Needed: the first pinion of a servo's gear train, carried on the motor shaft. Distances run from the motor's front face.

- Shaft 1.5 mm, with a straight knurl of 1.58 mm from 1.4 to 3.3 mm.
- Drives a steel wheel of 48 teeth, module 0.3, 20° pressure angle, profile shift -0.4. The wheel lies between 2.1 and 2.9 mm, at 8.87 mm centres.
- Reduction close to 4.4:1.
- It turns inside a 5 mm bore whose end is at 3.5 mm; the motor's nose ends at 1.1 mm.
- 6.8 mN m at stall, up to 30,500 rpm, reversing constantly.
- No key or adhesive space.
- 20,000 a year.

Eleven teeth against 48 give 4.36:1. At that count an unshifted 20° tooth is undercut; (17 - 11) / 17 = 0.35 of shift avoids it, and +0.4 is used. It also balances the wheel's -0.4, so the standard centre distance is 8.85 mm and the mesh runs 0.02 mm open.

The shift lifts the root to 2.79 mm, which leaves 0.6 mm of metal over the knurl. Addenda are shortened to 0.9 module to keep a land on the tips, which reach 4.08 mm and clear the bore.

Tooth load is only 6.8 / 1.65 = 4.1 N, so brass C360 is enough. It is turned from bar and hobbed right through, since nothing blocks the cutter. The 1.5 mm bore presses onto the 1.58 mm knurl, with a 0.15 mm lead-in at the motor side. The 1.9 mm length uses the whole knurl and overlaps the wheel at both faces.

CAD program (CadQuery, mm):

```python
"""Motor pinion; z = 0 is its end at the motor, 1.4 mm from the motor's front face."""

import math
import cadquery as cq

# module, teeth, shift, addendum, backlash
FINE_PINION = (0.3, 11, 0.4, 0.9, 0.03)  # short addenda keep a land on the tips; the backlash is taken off the teeth of each gear
PRESSURE_ANGLE = 20
ROOT_FILLET = 0.38  # radius at the root of every tooth, in modules, as on the ISO 53 rack
GEAR_LEAD_IN = 0.15
MOTOR_PINION_L = 1.9
MOTOR_PINION_BORE = 1.5


def polar(r, angle):
    return (r * math.cos(angle), r * math.sin(angle))


def tip_d(gear):
    module, teeth, shift, addendum, _ = gear
    return module * (teeth + 2 * addendum + 2 * shift)


def root_d(gear):
    module, teeth, shift, _, _ = gear
    return module * (teeth - 2.5 + 2 * shift)


def teeth_outline(gear):
    """Involute teeth with rounded roots, the first on +x."""
    module, teeth, shift, _, backlash = gear
    pressure, pitch_r = math.radians(PRESSURE_ANGLE), module * teeth / 2
    base_r, tip_r, root_r = pitch_r * math.cos(pressure), tip_d(gear) / 2, root_d(gear) / 2
    base_half = (module * (math.pi / 2 + 2 * shift * math.tan(pressure)) - backlash) / (2 * pitch_r) + math.tan(pressure) - pressure

    def half(r):
        roll = math.acos(min(base_r / r, 1))
        return base_half - math.tan(roll) + roll

    fillet_r = ROOT_FILLET * module
    foot_r = math.sqrt(root_r * (root_r + 2 * fillet_r))  # where the fillet leaves the flank
    root_half = half(foot_r) + math.asin(fillet_r / (root_r + fillet_r))
    step = 2 * math.pi / teeth
    radii = [base_r + (tip_r - base_r) * f for f in (0, 0.1, 0.3, 0.6, 1)]
    outline = cq.Workplane("XY").moveTo(*polar(root_r, root_half - step))
    for k in range(teeth):
        angle = k * step
        rising = [polar(r, angle - half(r)) for r in radii]
        falling = [polar(r, angle + half(r)) for r in reversed(radii)]
        outline = (
            outline
            .threePointArc(polar(root_r, angle - step / 2), polar(root_r, angle - root_half))
            .tangentArcPoint(polar(foot_r, angle - half(foot_r)), relative=False)
            .lineTo(*rising[0])
            .spline(rising[1:], includeCurrent=True)
            .threePointArc(polar(tip_r, angle), falling[0])
            .spline(falling[1:], includeCurrent=True)
            .lineTo(*polar(foot_r, angle + half(foot_r)))
            .tangentArcPoint(polar(root_r, angle + root_half), relative=False)
        )
    return outline.close()


pinion = (
    teeth_outline(FINE_PINION)
    .extrude(MOTOR_PINION_L)
    .faces(">Z")
    .workplane(origin=(0, 0, 0))
    .hole(MOTOR_PINION_BORE)
)

# lead-in at the motor's end of the bore
result = pinion.edges(cq.selectors.NearestToPointSelector((0, 0, 0))).chamfer(GEAR_LEAD_IN)
```
